Design the seal that keeps air in where a cylinder's rod leaves its nose.
- Rod: polished hexagon, 10 mm across flats, sliding at up to 1.5 m/s.
- Housing: 16 mm bore, 5.4 mm from the backing washer to the rod guide. Pressure comes from the guide's side.
- The washer is 1 mm thick, and its hole may follow the seal's shape. Ahead of it a retaining ring leaves 13.4 mm free.
- Air from 0.5 to 10 bar, proof 15 bar. At 0.5 bar the cylinder pulls with only 20 N, so drag should stay near 4 N.
- Cardboard dust and damp outside, 5 to 50 °C.
- Fitters change it from the front, over the rod's end, which is threaded M10 x 1.25.
- 20,000 a year, plus spares.

Low drag at 0.5 bar and tightness at 10 bar point to a V-shaped lip seal: the pressure itself spreads the lips. It is moulded in NBR, round outside and hexagonal inside.

Both lips are 0.8 mm thick and stand 0.3 mm into their surfaces as moulded, enough to touch all round before the pressure helps. The drag is to be tested. From heel to lip ends it is 5 mm long, which leaves 0.4 mm to the guide.

The heel is 2.8 mm thick and clears the rod by 0.1 mm a side. Ahead of it a dust lip reaches 1.4 mm forward, through the washer, and wipes the rod with 0.15 mm of squeeze. Its root is a rounded hexagon of 11.8 mm, so the washer's hole can follow it closely and back the heel. At 10 bar the heel then carries 36 N on 114 mm², or 0.3 MPa of shear.

As moulded, the inner lip is 9.4 mm across flats and the dust lip 9.7 mm, so the rod's 10 mm thread would nick both. The fitter greases the seal and slides it on over a thin, smooth sleeve that covers the thread.

The model, in FreeCAD:

```python
"""Rod seal. V-groove seal, round outside and hexagonal inside, with a dust lip ahead of its heel."""

import math

import FreeCAD as App
import Part
from FreeCAD import Vector

SEAL_BORE = 16
ROD_FLATS = 10  # ground; polishing rounds the corners a little, which are drawn sharp
LIP_ROOT, LIP_TIP = 2.8, 5
LIP_T = 0.8
LIP_BEVEL = 0.4  # lets the outer lip into the bore
LIP_SQUEEZE = 0.3  # each lip, as moulded, stands this far into rod or bore
HEEL_PLAY = 0.2  # across the rod's flats
HEEL_PRESS = 0.08  # in the nose
DUST_LIP, DUST_LIP_T, DUST_SQUEEZE = 1.4, 0.8, 0.15
DUST_ROOT_FLATS = ROD_FLATS + HEEL_PLAY + 2 * DUST_LIP_T


def half_section(points):
    """A section to revolve about Z, from (diameter, z) points."""
    outline = [Vector(d / 2, 0, z) for d, z in points]
    return Part.Face(Part.makePolygon(outline + outline[:1]))


def polar(radius, angle, z=0):
    """The point at a radius and an angle in degrees about Z."""
    a = math.radians(angle)
    return Vector(radius * math.cos(a), radius * math.sin(a), z)


def hexagon(flats, z, corner=0):
    """A hexagon across Z, with a corner toward +X."""
    reach = (flats / 2 - corner) / math.cos(math.radians(30))
    centres = [polar(reach, 60 * i, z) for i in range(6)]
    if not corner:
        return Part.makePolygon(centres + centres[:1])
    arcs = [[c + polar(corner, 60 * i + turn) for turn in (-30, 0, 30)] for i, c in enumerate(centres)]
    edges = []
    for i, (start, middle, end) in enumerate(arcs):
        edges.append(Part.Arc(start, middle, end).toShape())
        edges.append(Part.makeLine(end, arcs[(i + 1) % 6][0]))
    return Part.Wire(edges)


heel, lip, dust = ROD_FLATS + HEEL_PLAY, ROD_FLATS - 2 * LIP_SQUEEZE, ROD_FLATS - 2 * DUST_SQUEEZE
lip_d = SEAL_BORE + 2 * LIP_SQUEEZE

# Heel and outer lip
seal = half_section([
    (0, 0), (SEAL_BORE + HEEL_PRESS, 0), (SEAL_BORE + HEEL_PRESS, LIP_ROOT), (lip_d, LIP_TIP - LIP_BEVEL),
    (SEAL_BORE, LIP_TIP), (lip_d - 2 * LIP_T, LIP_TIP), (lip_d - 2 * LIP_T, LIP_TIP - LIP_BEVEL), (SEAL_BORE - 2 * LIP_T, LIP_ROOT), (0, LIP_ROOT),
]).revolve(Vector(0, 0, 0), Vector(0, 0, 1), 360)

# Inner lip and dust lip
inner_lip = Part.makeLoft([hexagon(heel + 2 * LIP_T, LIP_ROOT, LIP_T), hexagon(lip + 2 * LIP_T, LIP_TIP, LIP_T)], True, True)
dust_lip = Part.makeLoft([hexagon(DUST_ROOT_FLATS, 0, DUST_LIP_T), hexagon(dust + 2 * DUST_LIP_T, -DUST_LIP, DUST_LIP_T)], True, True)
rod_hole = Part.makeLoft([hexagon(dust, -DUST_LIP), hexagon(heel, 0), hexagon(heel, LIP_ROOT), hexagon(lip, LIP_TIP)], True, True)
seal = seal.fuse(inner_lip).fuse(dust_lip).cut(rod_hole).removeSplitter()

result = seal
Part.show(result)
```
